A cylindrical electronics housing lies level in the cage of a subsea vehicle, on two supports. This is the support. All heights are from the housing's axis.

- Housing: 273.05 mm in diameter, about 45 kg; launching doubles its weight. A rubber band round it fills 3.2 mm.
- Below runs a steel box rail, 76.2 mm high, across the housing's axis. Its top is 211 mm down, and the support is welded to its vertical face.
- A strap over the housing ends in two flat feet, 34 mm long and 19 mm wide. They land 119 mm down, each held by an M8 screw from above at 164 mm to either side.
- The housing must lift straight out once the strap is off.
- Seawater; painted with the cage. Four a year.

One upright plate can do everything here: cradle, strap seat and foot. I cut it by laser from 19.05 mm S355. The thickness is set by the screws, because the M8 threads run down into the plate's edge and need about 5.5 mm of wall on each side.

The cradle has a radius of 139.7 mm, the housing plus its rubber. It ends at the strap's seats, 119 mm down, so it holds about 63 degrees of the circle and leaves the way up open. The seats reach out to 181 mm, flush with the ends of the strap's feet.

The foot laps the rail by 55 mm, which leaves 21 mm of rail below it for the bottom weld. It narrows to 288 mm there. The threads are 18 mm deep and are cut after welding.

CAD program (CadQuery, mm):

```python
"""Control saddle, the support of the housing (the bottle). The origin is on the housing's axis, y points up and z runs along the axis; WAIST_Z and the bottle's z are heights above the ground."""

import math
import cadquery as cq

SHEET = 3.04
PLATE_19 = 19.05
GASKET = 3.2
WAIST_BOX_H = 76.2
M8_D, M8_PITCH, M8_CORE = 8, 1.25, 6.8
WAIST_Z = 1437
WAIST_TOP = WAIST_Z + WAIST_BOX_H / 2
BOTTLE_Z, BOTTLE_D = 1686, 273.05
SADDLE_LAP, SADDLE_DROP, LINER_T, STRAP_FOOT, STRAP_BEND = 55, 0.85, GASKET, 34, 4
BOTH = (-1, 1)


def blind(d, pitch, core, length):
    """A tapped hole, drilled three pitches deeper than its thread."""
    depth = length + 3 * pitch
    tip = depth + core / 2 / math.tan(math.radians(59))
    return (
        cq.Workplane("XY")
        .polyline([(0, 0), (d / 2, 0), (d / 2, -length), (core / 2, -length), (core / 2, -depth), (0, -tip)])
        .close()
        .revolve(360, (0, 0, 0), (0, 1, 0))
    )


def symmetric(*points):
    """A right half of an outline, from below, and its mirror image."""
    return [*points, *[(-x, y) for x, y in points[::-1]]]


def strap_sizes(bottle_d):
    """The strap's inner radius, the saddle's top below the bottle's axis, and the screws' distance from it."""
    r = bottle_d / 2 + LINER_T
    return r, round(SADDLE_DROP * r), round(r + SHEET + STRAP_BEND + STRAP_FOOT / 2)


r, drop, screw = strap_sizes(BOTTLE_D)
foot = WAIST_TOP - SADDLE_LAP - BOTTLE_Z
plate = (
    cq.Workplane("XY")
    .polyline(symmetric((screw - 20, foot), (screw + STRAP_FOOT / 2, -drop - 40), (screw + STRAP_FOOT / 2, -drop)))
    .close()
    .extrude(PLATE_19 / 2, both=True)
    .edges("|Z and <Y")
    .fillet(10)
    .cut(cq.Workplane("XY").circle(r).extrude(PLATE_19, both=True))
)
for way in BOTH:
    plate = plate.cut(blind(M8_D, M8_PITCH, M8_CORE, 18).translate((way * screw, -drop, 0)))

result = plate
```
